A wall across a pump controller's case carries the fan and must come out with it for service.

Datum: x from the centre line, y back from the front, z up from the bench.
- Rear face at y 360, between floor (z 13.21) and cover (z 120.79).
- Lifts straight up between case flanges at x ±88.
- Foam seals, y 346 to 354, meet it at x ±70.
- Fan ahead of it: 80 square, bore 76, M4 screws on 71.5 square, centre (10, 72).
- Brake resistor 6 behind the front face: M3 at x -32 and 52, z 90. Its leads pass at (-48, 102), in a grommet for a 20 hole.
- Air duct behind, x -64 to 86: M3 threads at x -36 and 58, z 71.6.
- M3 screws at y 354.4: from below at x -55 and 40, from above at x -58 and -12.5.
- Carries about 0.4 kg. 1,500 a year.

Everything hung on this wall should leave with it, so fan, resistor and duct all fix to one sheet and only the case screws hold it. It is punched and folded from 1.21 mm DC01 steel, then zinc-plated.

All four edges fold forwards. Top and bottom flanges are 12 mm deep and have tapped collars, so the case screws are driven from outside. The side flanges are 14 mm deep and reach y 346, which gives the 8 mm foam its full width to seal on. At 140 mm wide, the wall passes the case flanges with 18 mm on each side. The duct behind it reaches x 86, so on that side the lift has only 2 mm to spare.

The fan hole matches the 76 mm bore. Round it, four 5.4 mm holes take pressed-in M4 nuts, so the fan can be changed from the front while resistor and duct stay on. Two 4.2 mm holes take pressed standoffs for the resistor. Plain 3.4 mm holes serve the duct.

CAD program (build123d, mm):

```python
"""Fan bulkhead, drawn lying down: x is as in the case, y is the height above the bench, and z runs forward from the rear face."""

from build123d import *

T, BEND_R = 1.21, 1
BEND = T + BEND_R
FLANGE = 12
SCREW_EDGE = 5.6
RELIEF_W, RELIEF_DEPTH, SCREW_RELIEF = 2, 0.8, 10
M3 = 3
M3_CLEAR = 3.4
STANDOFF_D = 4.2
CLINCH_M4_HOLE = 5.4
COLLAR_H = 1.1
FOOT_H = 12
CASE_H = 110
BOTTOM = FOOT_H
TOP = FOOT_H + CASE_H
DECK = BOTTOM + T
LID = TOP - T
RESISTOR_AT = (10, 90)
RESISTOR_SCREWS = 84
RESISTOR_POSTS = [(RESISTOR_AT[0] + side * RESISTOR_SCREWS / 2, RESISTOR_AT[1]) for side in (-1, 1)]
BULKHEAD_Y, BULKHEAD_HALF, GROMMET_AT, GROMMET_HOLE = 360, 70, (-48, 102), 20
FAN_AT = (10, 72)
FAN_PITCH = 71.5
FAN_BORE = 76
DUCT_Z = 66
DUCT_TABS = (-36, 58)
DAM_Y = 346
UP = (0, 0, 1)
DOWN = (0, 0, -1)
RIGHT = (1, 0, 0)
FORE = (0, -1, 0)
CUT = Mode.SUBTRACT


def seat(x, y, z, way):
    """A place whose z points this way; on an upright face its y points up."""
    return Plane((x, y, z), RIGHT if way[2] else Vector(UP).cross(Vector(way)), way).location


def corners(at, pitch):
    return [(at[0] + i * pitch[0] / 2, at[1] + j * pitch[1] / 2) for i in (-1, 1) for j in (-1, 1)]


def on_top(points):
    return [seat(x, y, TOP, UP) for x, y in points]


def under_floor(points, z=BOTTOM):
    return [seat(x, y, z, DOWN) for x, y in points]


BULKHEAD = seat(0, BULKHEAD_Y, 0, FORE)
FAN_ROW = BULKHEAD_Y - SCREW_EDGE
COVER_BULKHEAD = on_top((x, FAN_ROW) for x in (-58, -12.5))
FLOOR_BULKHEAD = under_floor((x, FAN_ROW) for x in (-55, 40))
BULKHEAD_DUCT = [seat(x, BULKHEAD_Y - T, DUCT_Z + SCREW_EDGE, FORE) for x in DUCT_TABS]


def span(size):
    return size if isinstance(size, tuple) else (-size / 2, size / 2)


def block(x, y, z, mode=Mode.ADD):
    """A box; each size is a pair of limits, or a width about the origin."""
    limits = [span(size) for size in (x, y, z)]
    with Locations(tuple(sum(ends) / 2 for ends in limits)):
        Box(*(abs(b - a) for a, b in limits), mode=mode)


def rounds(d, z, points=((0, 0),), mode=Mode.ADD):
    """Cylinders along z, between two heights."""
    with Locations(*[(x, y, min(z)) for x, y in points]):
        Cylinder(d / 2, max(z) - min(z), align=(Align.CENTER, Align.CENTER, Align.MIN), mode=mode)


def holes(d, points):
    with Locations(*points):
        Hole(d / 2)


def local(place, seats):
    return [place.inverse() * one for one in seats]


def spots(place, seats):
    return [tuple(one.position)[:2] for one in local(place, seats)]


def collars(seats, depth=T):
    """Drawn and tapped collars in the sheet whose face lies this deep under the screws' seats."""
    with Locations(*seats):
        rounds(M3 + T, (-depth - T - COLLAR_H, -depth - T))
        rounds(M3, (-depth - T - COLLAR_H, -depth), mode=CUT)


def flange(start, end, height, screws=(), up=UP):
    """A square fold along the outer corner from start to end, with the sheet on its left; it is relieved at its ends and at each screw."""
    along = Vector(end) - Vector(start)
    plane, length = Plane(start, along, up), along.length
    with Locations(plane):
        block((0, length), (-BEND, BEND), (0, T), CUT)
        for ends in (-RELIEF_W, 0), (length, length + RELIEF_W):
            block(ends, (-BEND, BEND + RELIEF_DEPTH), (0, T), CUT)
    with BuildSketch(Plane(start, plane.y_dir, plane.x_dir)) as section:
        with BuildLine():
            Polyline((0, BEND), (0, height), (T, height), (T, BEND))
            CenterArc((BEND, BEND), BEND_R, 180, 90)
            Line((BEND, T), (BEND, 0))
            CenterArc((BEND, BEND), BEND, 180, 90)
        make_face()
    extrude(section.sketch, length, plane.x_dir)
    for screw in screws:
        collars([screw])
        with Locations(plane.location * Pos(plane.to_local_coords(screw.position).X, 0)):
            block(SCREW_RELIEF, (0, BEND), (0, BEND), CUT)


half, end, low, high = BULKHEAD_HALF, BULKHEAD_HALF - 4, DECK + 8, LID - 8
with BuildPart() as bulkhead:
    block(2 * (half - BEND), (DECK + BEND, LID - BEND), (0, T))
    flange((-end, DECK), (end, DECK), FLANGE, local(BULKHEAD, FLOOR_BULKHEAD))
    flange((end, LID), (-end, LID), FLANGE, local(BULKHEAD, COVER_BULKHEAD))
    flange((half, low), (half, high), BULKHEAD_Y - DAM_Y)
    flange((-half, high), (-half, low), BULKHEAD_Y - DAM_Y)
    holes(FAN_BORE, [FAN_AT])
    holes(CLINCH_M4_HOLE, corners(FAN_AT, [FAN_PITCH] * 2))
    holes(STANDOFF_D, RESISTOR_POSTS)
    holes(M3_CLEAR, spots(BULKHEAD, BULKHEAD_DUCT))
    holes(GROMMET_HOLE, [GROMMET_AT])

result = bulkhead.part
```
